This is the wheel centre of a small classroom robot, between a gearmotor's shaft and a rubber tyre. Distances are in mm outward from the robot's side wall.

- Shaft: 5.4 across, two flats 3.7 apart, flats from 0 to 7.5, where the shaft ends. The hub must not touch the wall.
- Tyre: 15 wide, its middle plane at 13.5, bore 52.8. Inside it has a groove 10 wide and 59.6 across. It must sit stretched by about 3 % and not creep sideways.
- Torque up to 0.078 N m, at motor stall. Radial load 2.1 N.
- Children push the wheel on and pull it off by hand, with less than 50 N.
- Moulds, if used, open in one line without slides.
- 6,000 a year.

At 6,000 a year a mould pays, and ABS is stiff enough: stall torque puts about 30 N on half of each flat, 2 x 6.5 mm, or 2.3 MPa.

The rim is 54.4 mm across, which stretches the 52.8 mm bore by 3 %. A middle rib and 16 cross ribs stand up into the tyre's groove with 0.1 mm play and stop it creeping. The mould parts on the middle rib, so the tyre hides seam and gate. The cross ribs, the boss and the disc's holes have 1° of draft.

The boss ends 1 mm from the wall. Its socket is 0.05 mm larger than the shaft, and only one small crush rib per flat grips, by 0.1 mm. That makes the fit depend less on moulding tolerance; I estimate 35 N on or off, to be tested.

The disc is a 2 mm dished floor with eight egg-shaped holes, each stiffened by a collar at the back. Beyond the socket the boss is cored, to avoid a thick lump that would sink.

The part in build123d (millimetres):

```python
"""Hub. z = 0 is its outer face, 21 mm out from the side wall, and +z points away from the robot.
WHEEL_Y counts from the robot's middle, SHAFT_OUT from the inside of the wall."""

import math
from build123d import *

SHEET = 1.52                                # stock gauge nearest to 1.5
BOX_W = 96
SHAFT_D = 5.4
SHAFT_FLATS = 3.7
SHAFT_OUT = 9
WALL_Y = BOX_W / 2 - SHEET                  # inside of the side walls
WHEEL_Y = 69
WHEEL_W = 15
RIM_R = 27.2
HUB_WALL, DRAFT = 2, 1
SLOPE = math.tan(math.radians(DRAFT))
DISH_TOP_R, DISH_FLOOR_R, DISH_DEPTH = 23.6, 22, 3.4
PAD_R, PAD_H = 7.5, 1
EGGS, EGG_FROM, EGG_TO, EGG_SMALL_R, EGG_BIG_R, EGG_SIDE_R = 8, 10.8, 20.7, 2.9, 3.7, 9
EGG_DEPTH, EGG_COLLAR = 4.5, 1.2
BOSS_D, BOSS_END, BOSS_CORE_D = 8.5, 20, 3.2
SOCKET_FLOOR = WHEEL_Y - WALL_Y - SHAFT_OUT
SOCKET_PLAY, LEAD_IN = 0.05, 0.4            # the socket is this much larger than the shaft
CRUSH_R, CRUSH_H = 0.4, 0.1                 # only a crush rib on each flat grips the shaft, by this much: about 35 N on or off
BAND_R, BAND_W, BAND_RIBS, RIB_T = 29.7, 9.8, 16, 1.3       # ribs under the tread that locate the tyre
UP = (Align.CENTER, Align.CENTER, Align.MIN)
DOWN = (Align.CENTER, Align.CENTER, Align.MAX)


def both_sides(*spots):
    """Each (x, y) on the left and on the right of the centre line."""
    return [(x, side * y) for x, y in spots for side in (-1, 1)]


def flatted(d, flats):
    """A circle with two flats, which face along y."""
    with BuildSketch() as sketch:
        Circle(d / 2)
        Rectangle(d, flats, mode=Mode.INTERSECT)
    return sketch.sketch


def egg(grow=0.0):
    """One hole of the hub, on the x axis: four tangent arcs."""
    small, big = Vector(EGG_FROM + EGG_SMALL_R, 0), Vector(EGG_TO - EGG_BIG_R, 0)
    a, b, span = EGG_SIDE_R - EGG_SMALL_R, EGG_SIDE_R - EGG_BIG_R, big.X - small.X
    along = (a * a - b * b + span * span) / (2 * span)
    centre = small + Vector(along, -math.sqrt(a * a - along * along))
    p, q = (centre + (c - centre).normalized() * (EGG_SIDE_R + grow) for c in (small, big))
    with BuildSketch() as sketch:
        with BuildLine():
            ThreePointArc((p.X, -p.Y), (EGG_FROM - grow, 0), p)
            RadiusArc(p, q, EGG_SIDE_R + grow)
            ThreePointArc(q, (EGG_TO + grow, 0), (q.X, -q.Y))
            RadiusArc((q.X, -q.Y), (p.X, -p.Y), EGG_SIDE_R + grow)
        make_face()
    return sketch.sketch


def egg_plug(grow, top, bottom):
    """A drafted solid of the egg's outline, which narrows downward."""
    narrow = (top - bottom) * SLOPE
    return loft([Pos(0, 0, top) * egg(grow), Pos(0, 0, bottom) * egg(grow - narrow)], mode=Mode.PRIVATE)


mid, back = -WHEEL_W / 2, -DISH_DEPTH - HUB_WALL
band_r, band_edge = RIM_R + BAND_W / 2 * SLOPE, mid + BAND_W / 2
collar = egg_plug(EGG_COLLAR, back + 0.5, -DISH_DEPTH - EGG_DEPTH)
hole = egg_plug(0, -DISH_DEPTH + 0.5, -DISH_DEPTH - EGG_DEPTH - 0.5)
with BuildPart() as hub:
    with BuildSketch(Plane.XZ) as section:
        Polygon((0, PAD_H - DISH_DEPTH), (PAD_R - PAD_H, PAD_H - DISH_DEPTH), (PAD_R + PAD_H, -DISH_DEPTH),     # centre pad
                (DISH_FLOOR_R, -DISH_DEPTH), (DISH_TOP_R, 0), (RIM_R, 0),                                       # dish and lip
                (RIM_R, band_edge), (band_r, mid + RIB_T / 2), (BAND_R, mid + RIB_T / 2),                       # tyre seats and middle rib
                (BAND_R, mid - RIB_T / 2), (band_r, mid - RIB_T / 2), (RIM_R, -WHEEL_W - band_edge),
                (RIM_R, -WHEEL_W), (RIM_R - HUB_WALL + 0.25, -WHEEL_W), (RIM_R - HUB_WALL, -3),                # inside of the rim
                (RIM_R - HUB_WALL - 1, -3), (RIM_R - HUB_WALL - 2, back),
                (PAD_R + PAD_H, back), (PAD_R - PAD_H, back + PAD_H),                                           # back of the pad, boss
                (BOSS_D / 2, back + PAD_H), (BOSS_D / 2 - (BOSS_END + back) * SLOPE, -BOSS_END), (0, -BOSS_END), align=None)
        for r, z, radius in ((DISH_TOP_R, 0, 1.5), (DISH_FLOOR_R, -DISH_DEPTH, 1.8), (RIM_R, 0, 0.5), (RIM_R, -WHEEL_W, 0.5),
                             (PAD_R - PAD_H, PAD_H - DISH_DEPTH, 3), (PAD_R + PAD_H, -DISH_DEPTH, 3), (BOSS_D / 2, back + PAD_H, 0.6),
                             (RIM_R - HUB_WALL, -3, 0.5)):
            fillet(section.vertices().sort_by_distance((r, z, 0))[0], radius)
    revolve(axis=Axis.Z)
    with BuildSketch(Plane.XY.offset(mid)):                             # cross ribs under the tread
        with PolarLocations((RIM_R - 0.5 + BAND_R - 0.1) / 2, BAND_RIBS, 180 / BAND_RIBS):
            Rectangle(BAND_R - 0.1 - RIM_R + 0.5, RIB_T)
    extrude(amount=band_edge - mid, both=True, taper=DRAFT)
    with PolarLocations(0, EGGS):
        add(collar)
        add(hole, mode=Mode.SUBTRACT)
    socket = flatted(SHAFT_D + SOCKET_PLAY, SHAFT_FLATS + SOCKET_PLAY)  # for the TT gearmotor's shaft
    extrude(Plane.XY.offset(-BOSS_END) * socket, amount=BOSS_END - SOCKET_FLOOR, mode=Mode.SUBTRACT)
    chamfer(hub.faces().sort_by(Axis.Z)[0].inner_wires()[0].edges(), LEAD_IN)
    with Locations(*((x, y, -SOCKET_FLOOR) for x, y in both_sides((0, SHAFT_FLATS / 2 - CRUSH_H + CRUSH_R)))):
        rib_l = BOSS_END - SOCKET_FLOOR - 4 * LEAD_IN
        Cylinder(CRUSH_R, rib_l, align=DOWN)
        with Locations((0, 0, -rib_l)):
            Cone(CRUSH_R - 2 * CRUSH_H, CRUSH_R, 2 * LEAD_IN, align=DOWN)
    with Locations((0, 0, -SOCKET_FLOOR)):                              # the boss is cored beyond the socket
        Cone(BOSS_CORE_D / 2, BOSS_CORE_D / 2 - 0.15, SOCKET_FLOOR + back + PAD_H, align=UP, mode=Mode.SUBTRACT)

result = hub.part
```
